Control electronics for a set of powered lanes are built up on the bench and then put into a sealed enclosure in one go. This part carries them. All positions are from its centre, in mm.
- The enclosure is 496 x 396 inside, with four M5 bosses at 440 x 330.
- Three circuit boards are fixed at 100 x 150, centred at x = -140, 0 and 140, y = -85.
- Four devices have two fixings each: x = -125 at y = 49 and 151; x = -10 at 44 and 156; x = 60 at 59 and 141; x = 150 at 44 and 156.
- Every fixing is an M3 standoff with a 4.2 shank.
- The load is about 1.5 kg, shaken on the road; one enclosure hangs upside down.
- Dry inside; 40 a year.

A flat plate will do, if it is 4 mm thick. At 1.9 mm it would weigh 0.9 kg, bear 2.4 kg on the four bosses near its corners, sag about 2 mm at rest and so swing at about 12 Hz. A van's axle hops at 10 to 15 Hz, which would keep such a plate flapping and bend the circuit boards. At 4 mm it weighs 1.8 kg and bears 3.3 kg, but sags only 0.3 mm and swings at just over 30 Hz. It takes M5 x 10 screws, which reach 6 mm into the bosses. The standoffs are 8 mm long from the plate's underside, so 4 mm stays free under the boards. I make it 470 x 360 mm, which leaves 13 mm at each end and 18 mm at each side, so it drops in fully wired.

It is laser cut from 4 mm aluminium 5052. The laser places all 24 holes in one set-up: four of 5.5 mm for the M5 screws and twenty of 4.2 mm for the standoffs. No fixing then depends on marking out by hand.

The corners have a 5 mm radius for handling. The enclosure is dry, so the sheet stays bare.

The part in CadQuery (millimetres):

```python
"""Mounting plate."""

import cadquery as cq

SHEET = 4  # thick enough to swing well above the hop of a van's axle
MOUNTING_PLATE, MOUNTING_HOLES = (470, 360), (440, 330)
LANE_BOARD_HOLES = (100, 150)
LANE_BOARD_AT = [(x, -85) for x in (-140, 0, 140)]
DEVICES = {"Controller": ((-125, 100), (140, 90, 55)), "Safety relay": ((-10, 100), (25, 100, 85)), "Contactor": ((60, 100), (50, 70, 65)), "Fuse block": ((150, 100), (60, 100, 35))}
SIDES = (-1, 1)


def grid(a, b, x=0, y=0):
    return [(x + i * a / 2, y + j * b / 2) for i in SIDES for j in SIDES]


def device_lugs(name):
    (x, y), (_, length, _) = DEVICES[name]
    return [(x, y + side * (length / 2 + 6)) for side in SIDES]


LANE_BOARD_POSTS = [spot for at in LANE_BOARD_AT for spot in grid(*LANE_BOARD_HOLES, *at)]
BOX_POSTS = LANE_BOARD_POSTS + [spot for name in DEVICES for spot in device_lugs(name)]

result = (
    cq.Workplane("XY")
    .box(*MOUNTING_PLATE, SHEET, centered=(True, True, False))
    .edges("|Z")
    .fillet(5)
    .faces(">Z")
    .workplane(origin=(0, 0, SHEET))
    .pushPoints(grid(*MOUNTING_HOLES))
    .hole(5.5)
    .pushPoints(BOX_POSTS)
    .hole(4.2)
)
```
